Between the 160 x 110 mm body of a microscope incubator and the plate its lid runs on, whose mouth is 145 x 95 mm, this frame adds height and lets at least four 2 mm tubes in at each end, each entry shut by an M3 x 6 set screw when unused. From the centre, four M2 screws pass through at (±75.5, ±37); a gas nipple 5.8 mm across stands at (-77, 43), a flat lead rises at (-75.8, -48.1), a probe wire at the left end, y 19, and clamps at both ends, y ±38.5, need 4 mm ways in to x ±77.5. The air inside is humid and up to 45 °C, and 300 frames are made a year.

The tube entries set the section. M3 holes through the ends need metal above and below, so the frame is 6 mm high and leaves 1.5 mm on each side of the hole. The end walls are 7.5 mm long and hold the 6 mm set screws completely.

Six holes at 5.5 mm pitch fit each end, twelve in all. The last one stays 1.75 mm from the probe wire's notch.

It is cut from 6061 plate held on tape, outline and mouth in one set-up, then drilled and tapped from the ends in a jig, and black anodised. The mouth matches the plate's 145 x 95 mm, so no step narrows the way to the dishes. A 6.4 mm notch clears the nipple, and the front left corner is cut away for the lead. Slots 4 mm wide keep the clamps and the probe wire open from above. The lower outer edge has a 0.4 mm chamfer.

CAD program (build123d, mm):

```python
"""Riser."""

from build123d import *

LENGTH, WIDTH, CORNER = 160, 110, 7
EDGE = 0.4
RISER_T = 6
MOUTH = (145, 95, 3.5)
CLIP_X = 79.5
CLIP_Y = 38.5
CLIP_W = 4
BODY_SCREWS = [(x, y) for x in (-75.5, 75.5) for y in (-37, 37)]
M2_CLEAR = 2.4
CABLE_NOTCH = (-73, -44, 6)
NIPPLE_AT, NIPPLE_NOTCH = (-77, 43), 6.4
LEAD_NOTCH = (-79.5, 19, 4)  # way up for the probe's wire, which comes out of the body below
PORT_M, PORT_PITCH, PORT_COUNT = 3, 5.5, 6  # perfusion ports
PORT_YS = [(k - (PORT_COUNT - 1) / 2) * PORT_PITCH for k in range(PORT_COUNT)]


def notch(x, y, width):
    """A round-ended notch that runs from (x, y) out through the nearer end."""
    with BuildSketch() as shape:
        with Locations((x + (10 if x > 0 else -10), y)):
            SlotCenterToCenter(20, width)
    return shape.sketch


def cable_notch():
    x, y, radius = CABLE_NOTCH
    with BuildSketch() as shape:
        with Locations((x, y)):
            RectangleRounded(30, 30, radius, align=Align.MAX)
    return shape.sketch


def clip_grooves():
    return [notch(x, y, CLIP_W) for x in (-CLIP_X, CLIP_X) for y in (-CLIP_Y, CLIP_Y)]


with BuildPart() as riser:
    with BuildSketch():
        RectangleRounded(LENGTH, WIDTH, CORNER)
    extrude(amount=RISER_T)
    chamfer(riser.edges().group_by(Axis.Z)[0], EDGE)
    with BuildSketch():
        RectangleRounded(*MOUTH)
        add([cable_notch(), notch(*NIPPLE_AT, NIPPLE_NOTCH), notch(*LEAD_NOTCH), *clip_grooves()])
    extrude(amount=RISER_T, mode=Mode.SUBTRACT)
    with Locations(*BODY_SCREWS):
        Hole(M2_CLEAR / 2)
    with Locations(Plane.YZ), Locations(*[(y, RISER_T / 2) for y in PORT_YS]):
        Hole(PORT_M / 2)

result = riser.part
```
